Inside a vacuum feedthrough, a wobbling cap turns this shaft, which drives a shutter. Datum: the flange's sealing face, positive toward the air.

- Coupling: 6.35 mm round; shaft end between -36 and -46.
- Front bearing: 6.35 bore, from 1.82 to 5.0. A standard 1/4 inch retaining ring, 0.64 thick, sits on its chamber side with 0.25 of play.
- Rear bearing: 8 bore, from 32.4 to 38.4; takes thrust toward the chamber on its air-side face.
- Bellows: 12 bore, from 43.5, bent 20 degrees on a 63 mm arc. It is slipped on over the shaft's finished end.
- Cap bearings: two, 4 x 8 x 3, on an axis tilted 20 degrees that crosses the main one at 54.6. They sit 15.8 to 21.8 along it. The cap's bore narrows from 9.2 to 8 at 14.9.
- Loads: 62 N at the cap bearings, 233 N if forced; 44 N sideways at the coupling end.
- High vacuum, no grease. 500 a year.

A forced 233 N acts 36.9 mm beyond the rear bearing: 8600 N mm on an 8 mm journal is about 171 MPa. Aged 17-4PH carries that with a wide margin and grinds well.

I bend a 10 mm rod to the bellows' own 63 mm arc, which keeps 1 mm of clearance all along. The straight end is then turned, and the tail is turned on an angle plate at 20 degrees. From the bend, the steps only shrink, 10 to 8 to 4.8 to 4 mm, so the bellows slips over them. The 4.8 mm step stops the inner ring of the first cap bearing without touching the outer.

Journals and pin are ground. The shaft is 6.345 and 7.995 mm in its main bearings, to slide in; the pin is 4.005 mm, for a light press. The 10 mm rod's end face is the thrust collar. The shaft ends at -40.5 mm, near the middle of the coupling's range.

The model, in CadQuery:

```python
"""Crank shaft. Its origin lies in the flange's face."""

from math import radians, tan
import cadquery as cq

PUSH = 0.005  # the clearance of a push fit in the drive
GRIP = 0.01  # a pressed bearing ring's interference, against creep; shoulders hold it in place
FRONT_BORE = 6.35
FRONT_W = 3.18
REAR_BORE = 8
REAR_W = 6
PIN_BORE = 4
PIN_BEARING_W = 3
FLANGE_T = 7.5
RECESS_DEPTH = 1.2
NOSE_L = FLANGE_T - RECESS_DEPTH
NECK_L = 21
SHOULDER_T = 3.8
SPIGOT_L = 10.2
DISH_DEPTH = 0.5
FRONT_SEAT = 3.8
REAR_SUNK = 3
SHOULDER_TOP = NOSE_L + NECK_L + SHOULDER_T
HOUSING_L = SHOULDER_TOP + SPIGOT_L
FRONT_BEARING_Z = RECESS_DEPTH + FRONT_SEAT - FRONT_W
TILT = 20
BELLOWS_L = 22
BASE_RIM = 0.6
BASE_L = 2.1
CAP_SEAT = 10.7
BEND_R = BELLOWS_L / radians(TILT)
BASE_AT = HOUSING_L - DISH_DEPTH - BASE_RIM
BASE_Z = RECESS_DEPTH + BASE_AT
REAR_BEARING_Z = BASE_Z - REAR_SUNK - REAR_W
BELLOWS_Z = BASE_Z + BASE_L
CAP_S = BEND_R * tan(radians(TILT / 2))
PIVOT_Z = BELLOWS_Z + CAP_S
PIN_S = CAP_S + CAP_SEAT - 2 * PIN_BEARING_W
SHAFT_D, SHAFT_OUT, TIP_CHAMFER = FRONT_BORE - PUSH, 40.5, 0.4
JOURNAL_D, PIN_D, END_PLAY = REAR_BORE - PUSH, PIN_BORE + GRIP / 2, 0.25
GROOVE_D, GROOVE_W = 5.84, 0.74
RING_T = 0.64
ROD_D, TAIL_D, TAIL_S, HEEL_D, HEEL_S = 10, 8, 10, 4.8, 14.2  # the rod is bent to the bellows' arc
GROOVE_Z = FRONT_BEARING_Z - RING_T - END_PLAY
JOURNAL_Z, COLLAR_Z, PIN_END_S = FLANGE_T, REAR_BEARING_Z + REAR_W, PIN_S + 2 * PIN_BEARING_W


def turned(points):
    """A round piece about Z, from its profile's (radius, z) points."""
    return cq.Workplane("XZ").polyline(points).close().revolve(360, (0, 0, 0), (0, 1, 0))


def tilted(piece):
    """The piece, moved from the Z axis to the tilted axis."""
    return piece.rotate((0, 0, 0), (0, 1, 0), TILT).translate((0, 0, PIVOT_Z))


shaft = turned([
    (0, -SHAFT_OUT),
    (SHAFT_D / 2 - TIP_CHAMFER, -SHAFT_OUT),
    (SHAFT_D / 2, -SHAFT_OUT + TIP_CHAMFER),
    (SHAFT_D / 2, GROOVE_Z),
    (GROOVE_D / 2, GROOVE_Z),
    (GROOVE_D / 2, GROOVE_Z + GROOVE_W),
    (SHAFT_D / 2, GROOVE_Z + GROOVE_W),
    (SHAFT_D / 2, JOURNAL_Z),
    (JOURNAL_D / 2 - TIP_CHAMFER, JOURNAL_Z),
    (JOURNAL_D / 2, JOURNAL_Z + TIP_CHAMFER),
    (JOURNAL_D / 2, COLLAR_Z),
    (ROD_D / 2, COLLAR_Z),
    (ROD_D / 2, BELLOWS_Z),
    (0, BELLOWS_Z),
])

bend = (
    cq.Workplane("XY", origin=(0, 0, BELLOWS_Z))
    .circle(ROD_D / 2)
    .revolve(TILT, (BEND_R, 0, 0), (BEND_R, 1, 0))
)
bend_end = cq.Workplane("XY", origin=(0, 0, TAIL_S)).circle(ROD_D).extrude(ROD_D)

tail = turned([
    (0, TAIL_S),
    (TAIL_D / 2, TAIL_S),
    (TAIL_D / 2, HEEL_S),
    (HEEL_D / 2, HEEL_S),
    (HEEL_D / 2, PIN_S),
    (PIN_D / 2, PIN_S),
    (PIN_D / 2, PIN_END_S - TIP_CHAMFER),
    (PIN_D / 2 - TIP_CHAMFER, PIN_END_S),
    (0, PIN_END_S),
])

result = shaft.union(bend.cut(tilted(bend_end))).union(tilted(tail))
```
